One small post does two jobs on our drone. Four of them hold the two centre plates exactly 28 mm apart, beside tube clamps of the same height. Four more stand on the flight board's corners and carry a light deck 28 mm above it. An M3 thread comes in at each end: 6.5 mm deep at the plates, 7 mm from the deck and 6.4 mm from the board's mounts. Allow 1 kN of screw tension. The posts on the flight board add to a softly sprung mass, so keep them light. They work outdoors. We need 80 a year.

Length is the size that matters: a post longer or shorter than 28 mm would bow the plates beside the clamps. Turning from 6 mm 6061 bar faces both ends square to that length, and the bar's own diameter stays as it is.

An M3 thread leaves a 1.5 mm wall in 6 mm, or 21 mm² of metal, so 1 kN of screw tension is 47 MPa. That is comfortable, and a thicker post would only add mass.

The deepest screw goes in 7 mm, so the thread runs 9 mm at both ends and either end can go up. The drill goes 12 mm deep to give the tap room. With the drill points, that leaves 2.5 mm of solid metal in the middle. Both ends have a 0.3 mm chamfer, and the post is anodised black.

The model, in CadQuery:

```python
"""Spacer. Tapped M3 at both ends."""

from math import radians, tan
import cadquery as cq

M3_CORE = 2.5
EDGE = 0.3  # lead-in chamfers and broken edges
CLAMP_SPAN = 28  # between the plates
SPACER_D, SPACER_THREAD, SPACER_DRILL = 6, 9, 12

spacer = cq.Workplane("XY").circle(SPACER_D / 2).extrude(CLAMP_SPAN).edges("%CIRCLE").chamfer(EDGE)

# half section of the tapped hole, with its drill point
tapped_hole = (
    cq.Workplane("XZ")
    .polyline(
        [
            (0, 0),
            (3 / 2, 0),
            (3 / 2, SPACER_THREAD),
            (M3_CORE / 2, SPACER_THREAD),
            (M3_CORE / 2, SPACER_DRILL),
            (0, SPACER_DRILL + M3_CORE / 2 / tan(radians(59))),
        ]
    )
    .close()
    .revolve(360, (0, 0, 0), (0, 1, 0))
)

result = spacer.cut(tapped_hole).cut(tapped_hole.mirror("XY", (0, 0, CLAMP_SPAN / 2)))
```
